This is the floor of a bench induction heater's cabinet, 200 a year. Origin: front edge of the underside, at mid-width; x right, y back, z up, in mm.

- Cover, 1.52 thick stainless 304: its side walls are 316.96 apart inside, end at z = 0.76 and run back to y = 320.
- Front frame, 14 wide: the floor forms its lower side and meets the cover's lips at 45° in the corners. Between x = ±146 a separate edge strip takes over at z = 10.96.
- Feet with M4 screws: x = ±125, y = 45 and 275.
- Rear panel's M5 screws: x = 0 and ±111, y = 310.
- Chassis's M4 posts: x = ±140, y = 90. Its runners slide on the floor.

The cabinet may weigh 20 kg. About 30 m³/h of air (estimate) enters round y = 72; no opening may admit a 12 mm finger. Expect splashes and wet cloths.

The floor closes the cover, carries the chassis and forms the lower side of the frame. I laser-cut it from 1.52 mm stainless 304 and fold it once. It can then be welded to the cover in the same metal, and needs no paint against splashes.

The flat part is 316.96 mm wide and fits between the walls. They stop halfway up its thickness, which leaves a step for the corner weld. The front edge turns up into a lip with mitred ends, each 0.15 mm short of the joint. Its middle stops at 10.96 mm, where the edge strip begins.

Twenty-one slots of 4 x 44 mm give about 3600 mm² for the air: 0.0083 m³/s / 0.0036 m² = 2.3 m/s. A 12 mm finger cannot enter them.

The foot holes are 5.4 mm, for pressed-in M4 nuts. The two holes under the chassis posts are 5.5 mm for M4 screws, because welding will shift the shell a little.

CAD program (CadQuery, mm):

```python
"""Base."""

import math

import cadquery as cq

CLEAR = {3: 3.4, 4: 4.5, 5: 5.5, 6: 6.6}  # ISO 273 medium
CLINCH_HOLE = {3: 4.2, 4: 5.4, 5: 6.4, 6: 8.7}
T = 1.52  # all sheet, 16 gauge; bent at an inside radius of T
R = 2 * T  # outside radius of a bend
SEAM = 0.15  # each flange stops so far short of a mitre
CASE_W = 320
CASE_D = 320
FRAME_W = 14
FEET = [(x, y) for x in (-125, 125) for y in (45, 275)]
CASE_SCREW_Y, CASE_SCREW_XS = 310, (-111, 0, 111)
BASE_SCREWS = [(x, 90) for x in (-140, 140)]  # hold the chassis's front, and earth the shell
VENT_W, VENT_L, VENT_PITCH, VENT_COUNT, VENT_Y = 4, 44, 8, 7, 72  # air inlet: three times VENT_COUNT slots, side by side


def frame_lip(length):
    """One side of the front frame, folded in from the sheet and mitred: x along it, y back, z inward from the outer face."""
    foot = length / 2 - R - SEAM
    top = FRAME_W - 0.6
    tip = foot - (top - R)  # 45 degree mitre
    reveal = length / 2 - FRAME_W
    lip = (
        cq.Workplane("XZ")
        .polyline([
            (-foot, R),
            (foot, R),
            (tip, top),
            (reveal, top),
            (reveal, FRAME_W - R),  # takes the reveal's turned edge
            (-reveal, FRAME_W - R),
            (-reveal, top),
            (-tip, top),
        ])
        .close()
        .extrude(-T)
    )
    outer = R - R * math.sqrt(0.5)
    inner = R - (R - T) * math.sqrt(0.5)
    bend = (
        cq.Workplane("YZ")
        .moveTo(R, 0)
        .threePointArc((outer, outer), (0, R))
        .lineTo(T, R)
        .threePointArc((inner, inner), (R, T))
        .close()
        .extrude(foot, both=True)
    )
    return lip.union(bend)  # the corner reliefs are filled by the weld


base = (
    cq.Workplane("XY")
    .moveTo(0, (CASE_D + R) / 2)
    .rect(CASE_W - 2 * T, CASE_D - R)
    .pushPoints(FEET)
    .circle(CLINCH_HOLE[4] / 2)
    .pushPoints([(x, CASE_SCREW_Y) for x in CASE_SCREW_XS])
    .circle(CLEAR[5] / 2)
    .pushPoints(BASE_SCREWS)
    .circle(CLEAR[5] / 2)  # wide for M4, as the shell is welded
    .center(0, VENT_Y)
    .rarray(VENT_PITCH, 1, 3 * VENT_COUNT, 1)
    .slot2D(VENT_L, VENT_W, 90)
    .extrude(T)
    .union(frame_lip(CASE_W))
)

result = base
```
